At the back of a sprayer's cover sits a folded console of 1.5 mm sheet, and its left end has to be closed by a panel that carries a key switch and an emergency stop. Seen from the side and measured from the cover's upper rear edge, the console's corners lie at 0, at 70 mm back, at 133 back and 97 down, and at 84 back and 129 down; the two outer bends have a radius of 3.5 mm. Both controls have 22 mm necks and 27 mm ring nuts behind the panel, with heads of 25 and 32 mm. People hit the stop with a gloved palm, in rain and spray. Yearly need: 100.

The outline copies the console's profile, with the same 3.5 mm corners, so the panel sits on the sheet's edges and a weld runs round it without a step. Sheet of the same kind, DC01 at 1.5 mm, keeps that weld from burning through one side first. The longest free span is short, and the panel is held along its edges, so a blow on the button needs no extra stiffener.

What is left to choose is where the controls go. The key switch sits at 55 mm back and 30 down, the stop at 100 back and 90 down. That is 75 mm between centres and leaves 46.5 mm between their heads. Both ring nuts clear the sheet round them by 8 mm or more.

The palm sets that distance. A gloved one is about 100 mm broad, so centred on the stop it reaches 50 mm, and the key switch's head begins 12.5 mm beyond that. With only 39 mm between centres the palm would reach past the middle of the key switch, and a key left in there stands out far enough to keep the palm off the button.

The holes are 22.4 mm, for the necks with paint on. The panel is laser-cut flat.

The model, in CadQuery:

```python
"""Left console end, seen from outside: X runs back and Y up, and the cover's upper rear edge lies at (872, 652)."""

import cadquery as cq

cover_t = 1.5
cover_r = 2
roof_z = 652
knee_z = 495
roof_y = (-654, 872)
back_y = 974
console_top_y = 942
console_face = 116
console_buttons = [(927, 622), (972, 562)]  # key switch and stop, far enough apart for a gloved palm on the stop
panel_neck = 22

back_origin = cq.Vector(back_y, knee_z, 0)
back_up = (cq.Vector(roof_y[1], roof_z, 0) - back_origin).normalized()
back_normal = cq.Vector(back_up.y, -back_up.x, 0)
console_peak = cq.Vector(console_top_y, roof_z, 0)
console_chin = console_peak - back_up * console_face
console_root = console_chin - back_normal * (console_chin - back_origin).dot(back_normal)
console_line = [(p.x, p.y) for p in (console_root, console_chin, console_peak)] + [(roof_y[1], roof_z)]

end = (
    cq.Workplane("XY")
    .polyline(console_line)
    .close()
    .extrude(cover_t)
    .edges("|Z")
    .edges(">>X or >>X[1]")  # chin and peak
    .fillet(cover_r + cover_t)
    .faces(">Z")
    .workplane(origin=(0, 0, 0))
    .pushPoints(console_buttons)
    .hole(panel_neck + 0.4)
)

result = end
```
